This part holds a router's round spindle motor on the Z plate, by friction alone. Positions are from the plate face (z), the spindle axis (x) and the middle of the grip (y).

- Motor: steel, 99.92 to 100.00 mm across, axis at z 68 and parallel to the plate. Mean grip pressure 6 MPa at most.
- Three M12 x 50 socket screws, threaded to the head, stand square to the plate at x 62. Heads are 18 mm across and 12 mm high. Those at y -40 and +40 close the grip with 14 kN each, heads bearing at z 94. The one at y 0 opens it 0.6 mm at x 62 with 1.7 kN.
- Plate: flat. The customer drills this part for four M8 bolts with 16 mm washers.
- The motor brings 1,000 N along its axis and 500 N across.
- Mass: 3.3 kg at most.
- 1,500 a year, with tooling under 5,000 euros.

One ring with a single slit can both grip and open, so I cast it in one piece. Sand casting in A356 keeps tooling low and accepts thick walls. Left as cast, it yields at about 85 MPa.

The 5 mm slit lies at axis height on the screws' side. The crown opposite the plate is the spring: 15 mm thick, tapering to 13 mm with the draft, it sees about 52 MPa when opened 0.6 mm. A length of 120 mm keeps the pressure at 28,000 / (50 × 120) = 4.7 MPa.

The outer holes are clear through the upper jaw and threaded below, with 21.5 mm engaged. The middle one is threaded above only, over solid metal for the tip to push on.

Two cored pockets save about 0.6 kg; a solid base would break the mass limit. The slit-side one is shallow under the threads. Each plain flange keeps 16 mm of flat, one washer wide.

CAD program (FreeCAD, mm):

```python
"""Body."""

import math

import FreeCAD as App
import Part
from FreeCAD import Vector

BORE = 100  # ISO 286 H8, for a 100 mm spindle motor
AXIS_Z = 68
LENGTH = 120
BASE_WIDTH = 196
FLANGE_Z = 25
BLOCK_WIDTH = 154
SHOULDER_Z = 110
CROWN_R = 65
SLIT = 5
EDGE_R = 3
TIP_R = 2  # leaves 16 of flat on each flange, for an M8 washer
ROOT_R = 3
BLEND_R = 6
BACK_R = 3
DRAFT = 1  # degrees, narrowing toward the back
BASE_STOCK = 4.5  # cast under the base and milled away
LEAD_IN = 1.5  # chamfer at the back of the bore, where the motor goes in
WALL = 8  # round the bore
POCKET_X = 47
POCKET_WIDTH = 40
POCKET_LENGTH = 94
POCKET_Z = 50
POCKET_R = 4
POCKET_DRAFT = 1.5  # degrees
BOSS_WIDTH = 28  # solid metal round each pinch thread
BOSS_Z = 22
THREAD = 12
SCREW_X = 62
SCREW_SPACING = 40
SEAT_D = 20
SEAT_Z = 94
CLEARANCE_D = 13.5  # ISO 273 medium
TAP_DRILL = 10.2
THREAD_END_Z = 37  # the tap's lead and a pitch and a half past the tightened screw
DRILL_END_Z = 31.5
FRONT_Y = -LENGTH / 2
PINCH_PLACES = [(SCREW_X, -SCREW_SPACING), (SCREW_X, SCREW_SPACING)]
SPREADER_PLACE = (SCREW_X, 0)
SIDES = (-1, 1)
Y_DIR = Vector(0, 1, 0)


def lengthwise(shape, x, z):
    """The edges along the bore, left and right, whose middles lie near x and z."""
    return [
        edge
        for edge in shape.Edges
        if abs(edge.CenterOfMass.y) < 1
        and abs(abs(edge.CenterOfMass.x) - x) < 2
        and abs(edge.CenterOfMass.z - z) < 2
    ]


def cast_form():
    """The outside of the body as cast, drawn from the sand along the bore."""
    taper = LENGTH * math.tan(math.radians(DRAFT))
    base_x = BASE_WIDTH / 2
    block_x = BLOCK_WIDTH / 2
    base = Part.makeWedge(
        -base_x, FRONT_Y, -BASE_STOCK, -BASE_STOCK + taper, -base_x + taper,
        base_x, -FRONT_Y, FLANGE_Z, FLANGE_Z - taper, base_x - taper,
    )
    block = Part.makeWedge(
        -block_x, FRONT_Y, 0, 0, -block_x + taper,
        block_x, -FRONT_Y, SHOULDER_Z, SHOULDER_Z - taper, block_x - taper,
    )
    crown = Part.makeCone(CROWN_R, CROWN_R - taper, LENGTH, Vector(0, FRONT_Y, AXIS_Z), Y_DIR)
    form = base.multiFuse([block, crown]).removeSplitter()

    # Rounded lengthwise edges, then the rim of the back face
    blend_x = math.sqrt(CROWN_R**2 - (SHOULDER_Z - AXIS_Z) ** 2)
    for x, z, radius in (
        (blend_x, SHOULDER_Z, BLEND_R),
        (block_x, FLANGE_Z, ROOT_R),
        (block_x, SHOULDER_Z, EDGE_R),
        (base_x, FLANGE_Z, TIP_R),
    ):
        form = form.makeFillet(radius, lengthwise(form, x, z))
    rim = [
        edge
        for edge in form.Edges
        if edge.CenterOfMass.y > -FRONT_Y - 0.01 and edge.CenterOfMass.z > 0
    ]
    return form.makeFillet(BACK_R, rim)


def pocket_form(side):
    """The room that a core leaves in the base, left (-1) or right (1) of the bore."""
    slope = math.tan(math.radians(POCKET_DRAFT))
    x = side * POCKET_X
    low_x = POCKET_WIDTH / 2 + BASE_STOCK * slope
    low_y = POCKET_LENGTH / 2 + BASE_STOCK * slope
    high_x = POCKET_WIDTH / 2 - POCKET_Z * slope
    high_y = POCKET_LENGTH / 2 - POCKET_Z * slope
    pocket = Part.makeWedge(
        x - low_x, -BASE_STOCK, -low_y, -high_y, x - high_x,
        x + low_x, POCKET_Z, low_y, high_y, x + high_x,
    ).rotated(Vector(0, 0, 0), Vector(1, 0, 0), 90)
    pocket = pocket.cut(
        Part.makeCylinder(BORE / 2 + WALL, LENGTH, Vector(0, FRONT_Y, AXIS_Z), Y_DIR)
    )

    # Bosses for the pinch threads on the slit's side, then fillets
    if side == 1:
        boss_x = SCREW_X - BORE / 2
        boss_top = BOSS_Z + POCKET_Z
        inner = SCREW_SPACING - BOSS_WIDTH / 2
        outer = SCREW_SPACING + BOSS_WIDTH / 2
        for end in SIDES:
            profile = Part.makePolygon([
                Vector(boss_x, end * (inner - BOSS_Z * slope), BOSS_Z),
                Vector(boss_x, end * outer, BOSS_Z),
                Vector(boss_x, end * outer, boss_top),
                Vector(boss_x, end * (inner - boss_top * slope), boss_top),
                Vector(boss_x, end * (inner - BOSS_Z * slope), BOSS_Z),
            ])
            pocket = pocket.cut(Part.Face(profile).extrude(Vector(BORE, 0, 0)))
    return pocket.makeFillet(POCKET_R, [edge for edge in pocket.Edges if edge.CenterOfMass.z > 0])


# Flat base; the buyer drills the flanges to suit the Z plate
body = cast_form()
for side in SIDES:
    body = body.cut(pocket_form(side))
body = body.cut(
    Part.makeBox(
        BASE_WIDTH + 20, LENGTH + 20, 2 * BASE_STOCK,
        Vector(-BASE_WIDTH / 2 - 10, FRONT_Y - 10, -2 * BASE_STOCK),
    )
)

# Bore with its lead-in, then the slit
body = body.cut(Part.makeCylinder(BORE / 2, LENGTH, Vector(0, FRONT_Y, AXIS_Z), Y_DIR))
body = body.cut(
    Part.makeCone(
        BORE / 2, BORE / 2 + LEAD_IN, LEAD_IN, Vector(0, -FRONT_Y - LEAD_IN, AXIS_Z), Y_DIR
    )
)
body = body.cut(Part.makeBox(BASE_WIDTH / 2, LENGTH, SLIT, Vector(0, FRONT_Y, AXIS_Z - SLIT / 2)))

for places, diameter, top, bottom in (
    ([*PINCH_PLACES, SPREADER_PLACE], SEAT_D, SHOULDER_Z, SEAT_Z),  # seats for the heads
    (PINCH_PLACES, CLEARANCE_D, SEAT_Z, AXIS_Z),  # free through the upper jaw
    (PINCH_PLACES, THREAD, AXIS_Z, THREAD_END_Z),  # M12 in the lower jaw
    (PINCH_PLACES, TAP_DRILL, THREAD_END_Z, DRILL_END_Z),  # room under the tap
    ([SPREADER_PLACE], THREAD, SEAT_Z, AXIS_Z),  # M12 in the upper jaw, solid metal below
):
    for x, y in places:
        body = body.cut(Part.makeCylinder(diameter / 2, top - bottom, Vector(x, y, bottom)))

result = body
Part.show(result)
```
